A lever on a gramophone's deck sets the speed by moving a felt pad inside the motor. This upright shaft joins the two. Heights are from the top of the motor's lower plate.

1. It turns in a 5 mm hole in the lower plate, 2 mm thick, and an 8 mm hole in the upper plate, from 60 to 62.
2. The pad sits on a 3 mm spring pin, 16 mm long, fixed across the shaft at height 33.
3. The lever is 1.5 mm thick with its underside at 75.8. It has an 8.1 x 5.06 mm slot, long side along the lever, and is held by an M3 x 8 screw from above, with a 9 mm washer, 0.8 mm thick, under its head. Seen from above, the pin's line lies 49° anticlockwise from the lever's.
4. The lever moves 11.5° and must stay where it is put. An M8 wave washer, working at 0.6 mm, is available for this.
5. The deck, from 65 to 74, has a 9 mm hole for the shaft.
6. 10,000 a year.

A turned shaft in free-cutting steel 11SMnPb30 carries all the features at their heights, and only the flats and the cross hole need a second set-up.

Journals are 4.95 and 7.94 mm; between them the shaft is 7 mm thick, which leaves 2 mm of metal on each side of the 3 mm pin hole. A 13 mm collar ends 0.6 mm below the upper plate, and the wave washer fills that gap. Above the plate, a groove takes a 6 mm retaining clip. Collar and clip thus squeeze the washer against the plate, and its friction keeps the setting without a separate lock.

At the top, two flats 5 mm apart fit the lever's slot and fix its angle to the pin. They end 0.2 mm below the lever's upper face, so the screw clamps the lever and not the shaft's end. The screw's hole is 10 mm deep.

CAD program (OpenSCAD, mm):

```openscad
// Regulator shaft. Its collar and a clip squeeze a wave washer against the top plate, which keeps the setting.
// The top of the lower plate, from which the brief gives heights, is at z = 22.

$fn = 96;

BOARD = 96;
GAP = 0.6;
LOW = 22;
HIGH = 82;
PLATE_T = 2;
GOV_H = 55;
SPEED_AT = -49;
LEVER_H = 1.8;
FLATS = 5;
TOP = BOARD + LEVER_H + 1.3;
REGULATOR_STEPS = [[4.95, LOW + 0.5], [7, HIGH - 4], [13, HIGH - GAP], [7.94, TOP]];
eps = 0.01;

// Turned about z from steps of [diameter, end], with both ends chamfered.
module shaft(start, steps, edge = 0.2) {
    last = len(steps) - 1;
    r_start = steps[0][0] / 2;
    r_end = steps[last][0] / 2;
    end = steps[last][1];
    rotate_extrude()
        polygon([
            [0, start],
            [r_start - edge, start],
            [r_start, start + edge],
            for (i = [0 : last - 1]) each [
                [steps[i][0] / 2, steps[i][1]],
                [steps[i + 1][0] / 2, steps[i][1]]
            ],
            [r_end, end - edge],
            [r_end - edge, end],
            [0, end]
        ]);
}

// groove for a DIN 6799 6 clip
module groove() {
    translate([0, 0, HIGH + PLATE_T - 0.05])
        linear_extrude(0.75)
            difference() {
                circle(d = 9);
                circle(d = 6);
            }
}

module flats() {
    for (s = [-1, 1])
        translate([0, s * (FLATS / 2 + 1), BOARD + LEVER_H + 1])
            cube([8, 2, 2], center = true);
}

module cross_hole() {
    translate([0, 0, GOV_H])
        rotate([0, 90, -SPEED_AT])
            cylinder(d = 3, h = 8, center = true);
}

difference() {
    shaft(LOW - 3, REGULATOR_STEPS);
    groove();
    flats();
    translate([0, 0, TOP - 10])
        cylinder(d = 3, h = 10 + eps);
    cross_hole();
}
```
